Between a servo's first and second reductions sits a small pinion that turns on a fixed pin. Heights are from its lower end, in mm.

- The pin is hardened, 1.5 h5, and goes in from below.
- A plastic wheel will be moulded round the lowest 1.35. It brings 21 mN·m at stall and must neither turn nor slide.
- It drives a brass wheel 5:1, on an axis 9.0 away: 50 teeth, module 0.3, 20°, profile shift −0.4, face from 1.70 to 2.95.
- A fixed bush lies at −0.05, and the next gear on the pin at 3.25.

It runs greased, at up to 3,700 rpm. We can't hone bores under 3 mm, and our finest hob is module 0.3. Yearly need: 50,000.

Ten teeth give the 5:1. Each meets the wheel five times as often as a wheel tooth meets it, and the bore runs on a hardened pin, so I choose 16MnCr5, hobbed and then case-hardened.

The profile is shifted by +0.4 against undercut and topped by 0.15 module, to 3.75 mm across. At stall the tooth force is 21 / 1.5 = 14 N.

The bore is 1.52 mm, which gives 0.02 mm of running play and leaves 0.48 mm of wall under the teeth. As it can't be honed, it is broached to size before hardening and gauged afterwards. A 0.2 mm lead-in at the lower end helps it on to the pin.

The teeth run the full 3.2 mm, so the moulded wheel grips in their gaps. A groove, 0.5 mm wide and 3.1 mm in diameter, lies midway along the moulded length and locks the wheel endwise.

The part in build123d (millimetres):

```python
"""First pinion. It is drawn at its height in the servo: its lower end is at z = 25.25."""

from collections import namedtuple
from math import acos, cos, pi, radians, sin, tan
from build123d import *

Gear = namedtuple("Gear", "module teeth shift low high thinning topping", defaults=(0.02, 0))
PRESSURE_ANGLE, TOPPING = 20, 0.15  # the topping leaves the 10-tooth pinions a land of over 0.45 module
WHEEL_1 = Gear(0.3, 50, -0.4, 25.25, 26.6, thinning=0.04)
PINION_1 = Gear(0.3, 10, 0.4, 26.6, 28.45, topping=TOPPING)
LOCK_GROOVE_D, LOCK_GROOVE_W = 3.1, 0.5  # in the first pinion, where its wheel is moulded on
STUB_PRESS = 0.06
STUB_LEAD = 0.3
RUNNING_BORE, BORE_LEAD = 1.52, 0.2  # in the pinions: sized with a push broach before hardening, as we can't hone so small a bore
EDGE = 0.15  # lead-in on the small turned pieces
ON_FLOOR = (Align.CENTER, Align.CENTER, Align.MIN)


def level(z):
    return Plane.XY.offset(z)


def polar(r, angle):
    return (r * cos(angle), r * sin(angle))


def tip_d(gear):
    return gear.module * (gear.teeth + 2 + 2 * gear.shift - 2 * gear.topping)


def root_d(gear):
    return gear.module * (gear.teeth - 2.5 + 2 * gear.shift)


def flank(gear, top_d):
    """Radius and half angle of a tooth, from its root to the diameter top_d."""
    pressure = radians(PRESSURE_ANGLE)
    pitch_r = gear.module * gear.teeth / 2
    base_r = pitch_r * cos(pressure)
    thickness = gear.module * (pi / 2 + 2 * gear.shift * tan(pressure)) - gear.thinning
    at_base = thickness / (2 * pitch_r) + tan(pressure) - pressure
    start = max(base_r, root_d(gear) / 2)
    radii = [start + (top_d / 2 - start) * k / 4 for k in range(5)]
    points = [(r, at_base - tan(acos(base_r / r)) + acos(base_r / r)) for r in radii]
    return points if start - root_d(gear) / 2 < 0.02 else [(root_d(gear) / 2, at_base), *points]


def teeth(gear, top_d=None):
    """Outline of an involute gear with a tooth on +X."""
    side = flank(gear, top_d or tip_d(gear))
    (foot_r, foot), (top_r, top) = side[0], side[-1]
    step, edges = 2 * pi / gear.teeth, []
    for k in range(gear.teeth):
        mid = k * step
        for way in (-1, 1):
            points = [Vector(polar(r, mid + way * a)) for r, a in side]
            edges.append(Edge.make_spline(points[-5:]))
            if len(points) > 5:
                edges.append(Edge.make_line(*points[:2]))
        edges.append(Edge.make_three_point_arc(*(polar(top_r, mid + a) for a in (-top, 0, top))))
        edges.append(Edge.make_three_point_arc(*(polar(foot_r, mid + a) for a in (foot, step / 2, step - foot))))
    face = Face(Wire(edges))
    return face if face.normal_at().Z > 0 else -face


def section(points):
    """A half section (radius, z) to revolve about Z."""
    return Face(Wire.make_polygon([(r, 0, z) for r, z in points]))


def pinion_section(gear, bore, low, high, socket_d=None, sink=0):
    """A pinion's blank, from low to high. With socket_d, what lies beyond the gear's faces is its stub; sink is the bore's lead-in below."""
    r, tip = bore / 2, tip_d(gear) / 2
    lower, upper = [(tip - EDGE, low), (tip, low + EDGE)], [(tip, high - EDGE), (tip - EDGE, high)]
    if socket_d:
        stub = (socket_d + STUB_PRESS) / 2
        if low < gear.low:
            lower = [(stub - STUB_LEAD, low), (stub, low + STUB_LEAD), (stub, gear.low), (tip, gear.low)]
        else:
            upper = [(tip, gear.high), (stub, gear.high), (stub, high - STUB_LEAD), (stub - STUB_LEAD, high)]
    return [*[(r, low + sink)] * bool(sink), (r + sink, low), *lower, *upper, (r, high)]


def tooth_gaps(gear, low, high):
    """What the hob takes away from low to high."""
    with BuildPart() as gaps:
        with Locations((0, 0, low)):
            Cylinder(tip_d(gear), high - low, align=ON_FLOOR)
        extrude(Pos(Z=low) * teeth(gear, tip_d(gear) + 0.02), amount=high - low, mode=Mode.SUBTRACT)
    return gaps.part


def hobbed(blank, gear, low, high):
    """A turned blank with the gear's teeth cut from low to high."""
    with BuildPart() as piece:
        revolve(section(blank), Axis.Z)
        add(tooth_gaps(gear, low, high), mode=Mode.SUBTRACT)
    return piece.part


low, high = WHEEL_1.low, PINION_1.high
with BuildPart() as pinion:
    add(hobbed(pinion_section(PINION_1, RUNNING_BORE, low, high, sink=BORE_LEAD), PINION_1, low, high))
    with BuildSketch(level((low + WHEEL_1.high - LOCK_GROOVE_W) / 2)):
        Circle(tip_d(PINION_1))
        Circle(LOCK_GROOVE_D / 2, mode=Mode.SUBTRACT)
    extrude(amount=LOCK_GROOVE_W, mode=Mode.SUBTRACT)

result = pinion.part
```
